Please design the lid of a toy vehicle's battery pack; we need 50,000 a year. Datum: the pack's rim, its centreline and its front end.

The rim is 61.2 x 142.7 mm with 5 mm corners. The chassis floor lies 3.1 above it. Four round bosses, 5.4 across, pass through your part into that floor, at 22 either side and 12.7 and 101.7 from the front.

Thin contacts stand 1.6 above the rim, 28.2 to 28.7 from the centreline and 26 to 86 from the front. They must not lift. Two 1.2 mm leads run across to a passage 8 wide and 10 long, centred 82.2 from the front.

An M3 nut lies loose in a hexagon pocket, 5.6 across flats, at 94.1 from the front. Its top is 6.6 below the rim. It must not rise when its screw is started from below; the screw's tip comes 1.2 past it. Indoor use.

The lid is a shallow tray clamped between pack and chassis, so it needs no screws of its own. It is moulded in ABS and parted at its rim.

The plate is 1.4 mm thick and stands on a 1.6 mm skirt. Its underside is 1.7 above the rim. That leaves 0.1 over the contacts, which shuts them in without pressing on them, and room for the 1.2 mm leads.

Four holes of 5.65 mm pass the bosses and locate the lid. The leads leave through an 8 x 10 mm opening with rounded corners.

The nut is held down by a peg that reaches 6.5 below the rim, 0.1 short of the nut. The peg is 5.4 across at its tip, to enter the hexagon pocket. It is hollow, 3.4 mm at the mouth, so the screw's tip can run into it. The bore also keeps the peg's wall near 1 mm, where a solid peg would sink the plate's face.

The model, in CadQuery:

```python
"""Battery pack top. The origin is the vehicle's: the pack's rim lies at z = 30.5, its front end at y = -65.7 and its centreline at x = 0; z points up."""

import cadquery as cq

WALL = 1.6
DRAFT = 1
FINE_DRAFT = 0.5
BOSS = 5.4
BODY_FRONT = -66
BELLY_Z = 12.5
PACK_Z = 30.5
FLOOR_Z = 33.6
PACK_HALF, PACK_REAR = 30.6, 77
PACK_FRONT = BODY_FRONT + 0.3
PACK_RADIUS = 5
PACK_SCREWS = [(x, y) for x in (22, -22) for y in (-53, 36)]
CELL_PITCH = 16.2
BAY_Y = -10
BAY_REAR = BAY_Y + 2 * CELL_PITCH
DOOR_SCREW = (0, BAY_REAR + 6)
DOOR_WELL = 2.6
CAPTIVE_D = 3
CAPTIVE_NECK_L = 6
DOOR_NUT_H, DOOR_NUT_Z = 2.4, BELLY_Z + DOOR_WELL + CAPTIVE_NECK_L + 0.4  # ISO 4032 M3
DOOR_NUT_AF = 5.5
BATTERY_WAY = (0, 16.5, 8, 10)


def pack_block(inset, top):
    """The pack's outline, moved inward, drawn up from the rim with the draft."""
    profile = (
        cq.Sketch()
        .rect(2 * (PACK_HALF - inset), PACK_REAR - PACK_FRONT - 2 * inset)
        .vertices()
        .fillet(PACK_RADIUS - inset)
    )
    return (
        cq.Workplane("XY", origin=(0, (PACK_FRONT + PACK_REAR) / 2, PACK_Z))
        .placeSketch(profile)
        .extrude(top - PACK_Z, taper=DRAFT)
    )


lid = pack_block(0, FLOOR_Z).cut(pack_block(WALL, FLOOR_Z - 1.4))

screw_holes = (
    cq.Workplane("XY", origin=(0, 0, PACK_Z))
    .pushPoints(PACK_SCREWS)
    .circle((BOSS + 0.25) / 2)
    .extrude(FLOOR_Z - PACK_Z)
)
way_x, way_y, way_length, way_width = BATTERY_WAY
battery_way = (
    cq.Workplane("XY", origin=(way_x, way_y, PACK_Z))
    .rect(way_length, way_width)
    .extrude(FLOOR_Z - PACK_Z)
    .edges("|Z")
    .fillet(3)
)
lid = lid.cut(screw_holes).cut(battery_way)

over_nut = DOOR_NUT_Z + DOOR_NUT_H + 0.1  # a hollow peg shuts the loose M3 nut in
peg_plane = cq.Workplane("XY", origin=(*DOOR_SCREW, over_nut))
peg = peg_plane.circle((DOOR_NUT_AF - 0.1) / 2).extrude(FLOOR_Z - 1 - over_nut, taper=-FINE_DRAFT)
peg_hole = peg_plane.circle((CAPTIVE_D + 0.4) / 2).extrude(FLOOR_Z - 1.4 - over_nut, taper=FINE_DRAFT)
lid = lid.union(peg).cut(peg_hole)

result = lid
```
